The valve block of our bottle-top pump sits in a two-part casing, and this is the rear half. Depths run backward from the pump's axis, heights up from the bottle's rim.

- **Front half:** meets at depth 0, 54.4 mm across outside. Its four hooks lie 20.4 to 21.9 mm to either side of the middle, at heights 7.5 to 10.5 and 47.1 to 49.7. Their 0.6 mm barbs point outward at depth 7; the tips end at 9.4.
- **Block:** its back is at depth 19.5.
- **Bottle nut:** turns on its own inside the casing's lower edge. It is 48.8 mm across up to height 6.5; its grip, 54.4 mm across, ends 0.3 mm below the rim.
- **Vent screw:** M10, height 28, screwed into the block. Its head is 13.6 mm across and 3.6 mm thick, with the underside at depth 22.
- **Guard tube:** 40 mm across, with a foot 43 mm across at heights 38 to 46.8, screwed on the block. Sixteen lugs, 1.6 mm wide, reach a radius of 23 mm at heights 38 to 45. It tightens at any angle, may then be turned 10° further, and mustn't unscrew in use.

It sees splashes of acid and solvent, and 121 °C in the autoclave. Plan for 8,000 a year.

Three things meet in this half: the hooks from the front, the vent screw and the guard that must not turn. It stays dry apart from splashes, so it is moulded in PP with a 2.2 mm wall.

Round the vent a pad 2.4 mm thick fills the space between the block and the screw's head. Tightening the screw therefore clamps the casing to the block. The recess leaves at least 0.4 mm round the head, which sits 1.6 mm below the outer surface.

Two ribs inside the back wall stand astride one lug of the guard. They are 6.8 mm apart, so a 1.6 mm lug fits if it lies within 2.6 mm, or about 6.4°, of the middle. Lugs come every 22.5°, so the tightened guard needs at most 22.5 - 2 × 6.4 = 9.7° more to bring one between the ribs.

The hooks catch on ledges at depth 6.85, with 0.15 mm of play so that they can snap home. A slide forms these pockets.

The part in OpenSCAD (millimetres):

```openscad
// Rear casing.

$fn = 192;

NUT_R = 27.2;
PORT_Z = 28;
VENT_D = 10;
BLOCK_R = 19.5;
CASING_TOP = 51;
CASING_WALL = 2.2;
SHELF_Z = 7.5;
SHELF_T = 3;
VENT_X = -22;
HOOK_AT = 20.4;
HOOK_T = 1.5;
HOOK_LENGTH = 7;
HOOK_BARB = 0.6;
LATCH_PLAY = 0.15;
// the casing's upper hooks, and the ribs that keep the guard from unscrewing
EAVE_Z = 47.1;
EAVE_HOOK = 2.6;
KEY_Y = 4;
GUARD_D = 40;
GUARD_FOOT = 21.5;
eps = 0.01;

function unit(v) = v / norm(v);

// The arc that rounds corner p, between its neighbours a and b.
function corner(a, p, b, r, steps = 12) =
    let (
        u = unit(a - p),
        v = unit(b - p),
        half_angle = acos(u * v) / 2,
        centre = p + unit(u + v) * r / sin(half_angle),
        from = p + u * r / tan(half_angle) - centre,
        start = atan2(from.y, from.x),
        sweep = -sign(cross(u, v)) * (180 - 2 * half_angle)
    )
    [for (i = [0 : steps]) centre + r * [cos(start + sweep * i / steps), sin(start + sweep * i / steps)]];

function xy(p) = [p[0], p[1]];

// A closed outline; a third number rounds that corner.
module outline(points) {
    n = len(points);
    polygon([
        for (i = [0 : n - 1])
            each len(points[i]) == 3
                ? corner(xy(points[(i + n - 1) % n]), xy(points[i]), xy(points[(i + 1) % n]), points[i][2])
                : [points[i]]
    ]);
}

module turned(points) {
    rotate_extrude() outline(points);
}

function both_sides(points) =
    concat(points, [for (i = [len(points) - 1 : -1 : 0]) [-points[i].x, points[i].y]]);

// Extrudes an outline drawn with x along the seam and y into the casing.
module from_seam(z, height) {
    translate([0, 0, z]) rotate([0, 0, 90]) linear_extrude(height) children();
}

// The pockets that take the front half's hooks.
module catches(inner = HOOK_AT) {
    outer = inner + HOOK_T + 0.05;
    ledge = HOOK_LENGTH - LATCH_PLAY;
    outline(both_sides([[outer, -1], [outer, ledge], [outer + HOOK_BARB, ledge], [outer + HOOK_BARB, ledge + 2.8]]));
}

module casing() {
    inside = NUT_R - CASING_WALL;
    // pads for the upper hooks
    difference() {
        turned([[HOOK_AT - 1, EAVE_Z], [inside + 0.5, EAVE_Z - 0.6], [inside + 0.5, EAVE_Z + 2], [HOOK_AT - 1, EAVE_Z + 2]]);
        from_seam(0, CASING_TOP)
            outline(both_sides([[HOOK_AT - 0.5, -NUT_R], [HOOK_AT, 0], [HOOK_AT - 0.5, NUT_R]]));
    }
    turned([
        [inside + 0.1, 0.3], [NUT_R, 0.3], [NUT_R, CASING_TOP - 0.6, 2],
        [GUARD_D / 2 + 0.3, CASING_TOP], [GUARD_D / 2 + 0.3, CASING_TOP - 2.2],
        [inside, CASING_TOP - 2.8, 0.8], [inside, SHELF_Z + SHELF_T + 0.6, 0.6],
        [20, SHELF_Z + SHELF_T], [20, SHELF_Z], [inside - 0.1, SHELF_Z]
    ]);
}

// A cone around the vent's axis, from x0 to x1.
module vent(x0, x1, r1, r2) {
    translate([x0, 0, PORT_Z]) rotate([0, 90, 0]) cylinder(h = x1 - x0, r1 = r1, r2 = r2);
}

module half() {
    difference() {
        union() {
            intersection() {
                vent(-28, -BLOCK_R - 0.1, 9.3, 9);
                cylinder(h = CASING_TOP, r = NUT_R - 1);
            }
            intersection() {
                casing();
                translate([-NUT_R - 1, -NUT_R - 1, -1]) cube([NUT_R + 1, 2 * NUT_R + 2, CASING_TOP + 2]);
            }
        }
        vent(-28, VENT_X, 7.4, 7.2);
        vent(VENT_X - eps, -18, VENT_D / 2 + 0.2, VENT_D / 2 + 0.2);
        from_seam(SHELF_Z - eps, EAVE_Z + EAVE_HOOK + LATCH_PLAY - SHELF_Z + eps) catches();
    }
    // astride a lug of the guard
    key = [[KEY_Y - 0.6, GUARD_FOOT], [KEY_Y + 0.6, GUARD_FOOT], [KEY_Y + 0.7, NUT_R - 2], [KEY_Y - 0.7, NUT_R - 2]];
    from_seam(PORT_Z + 7.3, CASING_TOP - PORT_Z - 9)
        for (side = [0, 1]) mirror([side, 0]) outline(key);
}

half();
```
